The landing gear of a 12.6 kg drone hangs from four points in its belly, a printed nylon floor 2 mm thick with a 10.4 mm hole at each point; this part gives the gear's M4 bolt its thread there. Measured up from the belly's outer face, the bolt's end reaches 6.5 mm and a battery cradle lies at 8 mm, while a rib stands 14.5 mm to one side of the axis; below, the bolt draws a flat aluminium tray up against the belly. Allow for the aircraft's whole 124 N pulling down on one point in a tilted landing, outdoors, and plan for 80 a year.

A thread in 2 mm of nylon would strip, so the bolt needs metal that spreads its pull over the floor. I turn it from 6061-T6 bar, as the shape is round throughout.

A 10 mm post fills the hole with 0.2 mm all round for glue. Its lower end is flush with the belly, so the tray is clamped against metal and the nylon isn't squeezed. Inside, a flange of 20 mm diameter and 2 mm thickness rests on the floor. Its ring of 229 mm² takes 124 N at 0.5 MPa, low enough for nylon under lasting load.

The post is 8 mm tall, up to the cradle, and is tapped M4 right through, so the bolt has 6.5 mm of engagement. Both ends have 0.5 mm chamfers.

CAD program (OpenSCAD, mm):

```openscad
// Hardpoint.

$fn = 96;

WALL = 2;
HULL_H = 48;
DECK_Z = -40;
HARDPOINT_D = 10;
HARDPOINT_FLANGE = 20;
HARDPOINT_H = DECK_Z + HULL_H;
TURNED_EDGE = 0.5;
eps = 0.01;

// Upright cylinder from z0 to z1.
module post(d, z0, z1) {
    translate([0, 0, z0])
        cylinder(d = d, h = z1 - z0);
}

// Upright cylinder from z0 to z1 with both rims chamfered.
module turned_post(d, z0, z1, edge) {
    hull() {
        post(d - 2 * edge, z0, z1);
        post(d, z0 + edge, z1 - edge);
    }
}

difference() {
    union() {
        turned_post(HARDPOINT_D, 0, HARDPOINT_H, TURNED_EDGE);
        post(HARDPOINT_FLANGE, WALL, 2 * WALL);
    }
    post(4, -eps, HARDPOINT_H + eps);
}
```
